In the air inlet of a solvent bottle, this is the only moving piece: it lets air down into the bottle and stops vapour from rising. It lies under a downward-facing seat ring, 8 mm in mean diameter with a 0.3 mm land. Taking the ring's face as datum, a central post 1.2 mm wide pushes up from below and ends 0.2 mm under it; a flat plate with a 2.5 mm hole lies 0.6 mm above. Six ribs around it leave a circle of 10.2 mm. It should open at less than 1.5 kPa of suction and hold 5 kPa the other way, in vapour of methanol and acetonitrile, for six months. Yearly quantity: 20,000.

Common FKM swells in these vapours, so the piece is FFKM. That rubber is costly to mould, and a plain disc can be cut from sheet with a steel-rule die.

Thickness decides everything. With 0.5 mm sheet, the post dishes the disc by 0.3 mm and its rim presses on the ring. At a modulus of about 5.5 MPa, suction of about 1.0 kPa bends the rim free. A 1 mm disc would be eight times as stiff and pushed up at least twice as far, so it would open far above 1.5 kPa. A 0.3 mm disc would be dished by only 0.1 mm and hardly press at all.

The diameter is 9.6 mm. That leaves 0.3 mm of play to the ribs, and even pushed fully to one side the disc covers the ring by 0.35 mm.

Vapour pressure pushes it harder onto the ring, and the plate backs its middle. Opening and back leak are to be tested.

CAD program (CadQuery, mm):

```python
"""Valve membrane."""

import cadquery as cq

MEMBRANE_D = 9.6
MEMBRANE_H = 0.5

membrane = cq.Workplane("XY").circle(MEMBRANE_D / 2).extrude(MEMBRANE_H)

result = membrane
```
